- Purpose: aim a depth camera at the floor ahead of a delivery robot, from a shelf inside its body.
- Datum: the point on the shelf's top midway between two screw holes, which lie 30 mm apart across the robot. M3 countersunk screws come up through the 3 mm shelf, and nobody can hold a nut above it.
- Camera: 18 × 44 × 14 mm, 25 g, with two M3 threads in its back, 30 mm apart across. The middle of its back sits 31 mm ahead of the datum and 30 mm up. It looks forward and 30° down.
- Its plug, about 8 × 4.5 mm, leaves from the middle of the back.
- The aim must survive years of sills and carpet edges.
- 2,000 a year.

One bend gives the angle, so this is a strip of 2 mm steel, 42 mm wide, laser-cut and folded. The foot lies on the shelf and the leaf leans 30° forward from upright, which points the camera 30° down.

The screws arrive from below with no hand above, so the foot carries two M3 clinch nuts. The camera has its own threads, and the leaf needs only 3.4 mm clearance holes. The width leaves 6 mm beyond the holes' centres.

A slot of 8 by 14 mm in the leaf lets the plug through with room to spare. The leaf ends 8 mm above the camera's middle.

With only 25 g on a short leaf of full width, the sheet needs no gusset to hold its aim. Zinc plating protects the cut edges.

The model, in FreeCAD:

```python
"""Camera bracket. It tilts the belt camera, which sees the floor from 300 mm ahead of the base.

The robot faces -x. The origin lies on the shelf's top, 13 mm ahead of the point midway between the screw holes.
"""

import math
import FreeCAD as App
import Part
from FreeCAD import Vector

BRACKETS = {"camera": (30, 34)}  # degrees that the unit looks down, and its place up the leaf
BRACKET_T, BRACKET_W, BRACKET_SCREW_X, BRACKET_PITCH = 2, 42, 13, 30
UP = Vector(0, 0, 1)
BOTH = (-1, 1)


def tan(angle):
    return math.tan(math.radians(angle))


def polar(r, angle, centre=(0, 0)):
    return centre[0] + r * math.cos(math.radians(angle)), centre[1] + r * math.sin(math.radians(angle))


def folded(tilt, length, t, r):
    """The section of a sheet whose middle follows the foot and the leaf, with inner bend radius r."""
    knee = (0, t / 2)
    tip = polar(length, 90 + tilt, knee)
    bend = ((r + t / 2) * tan((90 - tilt) / 2), t + r)
    middle = 225 + tilt / 2

    def at(point):
        return Vector(point[0], -BRACKET_W / 2, point[1])

    inner = [at(polar(r, angle, bend)) for angle in (270, middle, 180 + tilt)]
    outer = [at(polar(r + t, angle, bend)) for angle in (180 + tilt, middle, 270)]
    rear, front = at(polar(t / 2, tilt, tip)), at(polar(-t / 2, tilt, tip))
    low, high = at((BRACKET_SCREW_X + 7, 0)), at((BRACKET_SCREW_X + 7, t))
    edges = [
        Part.LineSegment(high, inner[0]).toShape(),
        Part.Arc(*inner).toShape(),
        Part.LineSegment(inner[2], rear).toShape(),
        Part.LineSegment(rear, front).toShape(),
        Part.LineSegment(front, outer[0]).toShape(),
        Part.Arc(*outer).toShape(),
        Part.LineSegment(outer[2], low).toShape(),
        Part.LineSegment(low, high).toShape(),
    ]
    return Part.Face(Part.Wire(edges))


def holes(places, d):
    """Cutters through the sheet, from 1 mm below it to 1 mm above it."""
    return [Part.makeCylinder(d / 2, BRACKET_T + 2, Vector(x, y, -1), UP) for x, y in places]


CLEAR = {3: 3.4, 4: 4.5, 5: 5.5, 6: 6.6}
CLINCH = {3: 4.2, 4: 5.4, 6: 8.7}  # holes for self-clinching nuts and standoffs
BRACKET_HOLES = [(0, s * BRACKET_PITCH / 2) for s in BOTH]
BRACKET_SCREWS = [(BRACKET_SCREW_X, y) for _, y in BRACKET_HOLES]


def leaf(name):
    """The middle of a sloped bracket's leaf, on its front face; z points to the rear and up."""
    tilt, reach = BRACKETS[name]
    x, z = polar(-BRACKET_T / 2, tilt, polar(reach, 90 + tilt, (0, BRACKET_T / 2)))
    return App.Placement(Vector(x, 0, z), App.Rotation(Vector(0, 1, 0), 90 - tilt))


def sloped_bracket(name, foot_hole, leaf_hole):
    tilt, reach = BRACKETS[name]
    sheet = folded(tilt, reach + 8, BRACKET_T, BRACKET_T).extrude(Vector(0, BRACKET_W, 0))
    cutters = holes(BRACKET_SCREWS, foot_hole)
    cutters += [hole.transformed(leaf(name).toMatrix()) for hole in holes(BRACKET_HOLES, leaf_hole)]
    return sheet.cut(cutters)


bracket = sloped_bracket("camera", CLINCH[3], CLEAR[3])
window = Part.makeBox(8, 14, BRACKET_T + 2, Vector(-4, -7, -1))
window = window.makeFillet(1, [e for e in window.Edges if e.BoundBox.ZLength > 1])
bracket = bracket.cut(window.transformed(leaf("camera").toMatrix()))

result = bracket
Part.show(result)
```
